Two AA cells lie side by side in a toy's battery bay, and this part joins them in series at one end. Measured from the bay's floor, the cell axes are 7.15 mm up and 14.6 mm apart. One cell touches with its plus cap; the other presses through a 4.4 mm coil spring soldered to the part. The part slides down into a slot 26.7 mm wide and 0.34 mm thick, behind lips that cover 1.1 mm of each side edge. The door is 15.3 mm above the floor. In the middle of the slot, the 1.3 mm floor has an opening of 4.2 x 1.1 mm. The part carries 0.5 A, and 1.5 A for a moment at start. It must stay put when the cells are pulled out. We need 200,000 a year.

The part has to conduct, take solder and stay in its slot. I stamp it from 0.3 mm DC01 steel, which fits the 0.34 mm slot, and nickel plate it against corrosion and for a sound contact.

The plate is 26.6 mm wide, so it covers both cells and slides in the 26.7 mm slot. It is 14.7 mm high and stays under the door. Between the cells the current has 14.7 x 0.3 = 4.4 mm² of steel, ample for 1.5 A.

A tag 3.6 mm wide and 6.5 mm long passes through the floor. Its first 1.5 mm stays straight to clear the 1.3 mm floor. The rest is bent over by 60° after fitting, away from the cells, and locks the plate down. No lead is soldered here, so the tag has no hole. Corners are rounded by 0.6 mm, which helps the plate into its slot.

The part in build123d (millimetres):

```python
"""Bridge contact."""

import math
from build123d import *

CELL_PITCH = 14.6
CONTACT_T, CONTACT_W, CONTACT_H, CONTACT_TAG = 0.3, 12, 14.7, (3.6, 6.5, 1.4)  # tag: width, length, hole
TAG_STRAIGHT, TAG_BEND = 1.5, 60  # each tag is bent over under the floor


def contact_blank(cells):
    """Lies in XY with its lower edge on y = 0; the cells meet its top."""
    width = CONTACT_W + (cells - 1) * CELL_PITCH
    tag_w, tag_l, hole = CONTACT_TAG
    with BuildPart() as plate:
        with BuildSketch():
            RectangleRounded(width, CONTACT_H, 0.6, align=(Align.CENTER, Align.MIN))
            RectangleRounded(tag_w, 2 * tag_l, 0.6)
            if cells == 1:
                with Locations((0, tag_w / 2 - tag_l)):
                    Circle(hole / 2, mode=Mode.SUBTRACT)
        extrude(amount=CONTACT_T)
    return plate.part


cells = 2

blank, hinge, arc = contact_blank(cells), Axis((0, -TAG_STRAIGHT, -CONTACT_T), (1, 0, 0)), 1.5 * CONTACT_T * math.radians(TAG_BEND)
with BuildPart() as plate:
    add(blank.split(Plane.XZ.offset(TAG_STRAIGHT), Keep.BOTTOM))
    revolve(plate.faces().sort_by(Axis.Y)[0], hinge, TAG_BEND)
    add((Pos(0, arc, 0) * blank.split(Plane.XZ.offset(TAG_STRAIGHT + arc))).rotate(hinge, TAG_BEND))

result = plate.part
```
